- A fixed axle for the lower idler of a robot's lift belt. It doesn't turn; it moves down to tension the belt.
- Datum: the axle's middle.
- Idler: inner sleeve with a 40 mm bore, 104 long, centred.
- Column walls: outer faces at ±190, each with an upright slot 46 wide and 62 high.
- A plate 12 thick lies on each outer face and has a 32 mm hole for the axle's end. It slides with the axle, then is clamped.
- Floor plate 105 below the axis, with M10 threads straight under the axle at ±165, for drawing it down.
- Belt pull: 5.8 kN upward.
- The axle goes in sideways through the slots.
- Yearly need: 150.

The belt pulls up in the middle and two screws hold the axle down at ±165. The bending moment is at most 2.9 kN × 165 mm = 479 N m. On a 40 mm bar that gives 76 MPa, light work for C45, so the idler's bore can set the diameter.

Bright bar is turned at both ends to 31.7 for the plates' holes. The shoulders at ±190 are level with the walls' outer faces, so the plates keep the axle from moving endways. The overall length is 404, flush with the plates. The middle is ground to 39.96 to let the sleeve slide on.

At ±165 an 11 mm hole runs straight through, with a counterbore 18 across and 10 deep on top. That gives each M10 head a flat seat on a round bar. Almost no bending is left at these holes.

The part in CadQuery (millimetres):

```python
"""Foot axle. It lies along z with its middle at the origin; its top, with the counterbores, faces -x."""

import cadquery as cq

CLEAR = {5: 5.5, 6: 6.6, 8: 9, 10: 11, 12: 13.5, 16: 17.5}  # ISO 273, medium
SINK = {5: 10, 6: 11, 8: 15, 10: 18, 12: 20, 16: 26}  # DIN 974 counterbores
LEAD = 0.5  # lead-in chamfer
SLIP = 0.04
COLUMN_HALF = 190
AXLE_D = 40
AXLE_END = 32
JACK_Y = 165
JACK_SINK = 10
TAKE_UP_T = 12

AXLE_TIP = COLUMN_HALF + TAKE_UP_T


def turned(d, length):
    """A round bar along z, centred, with a lead-in on both ends."""
    return cq.Workplane("XY").cylinder(length, d / 2).faces("|Z").edges().chamfer(LEAD)


axle = turned(AXLE_D - SLIP, 2 * COLUMN_HALF).union(turned(AXLE_END - 0.3, 2 * AXLE_TIP))

top = cq.Plane(origin=(-AXLE_D / 2, 0, 0), xDir=(0, 1, 0), normal=(-1, 0, 0))
axle = (
    axle.copyWorkplane(cq.Workplane(top))
    .pushPoints([(0, -JACK_Y), (0, JACK_Y)])
    .cboreHole(CLEAR[10], SINK[10], JACK_SINK)
)

result = axle
```
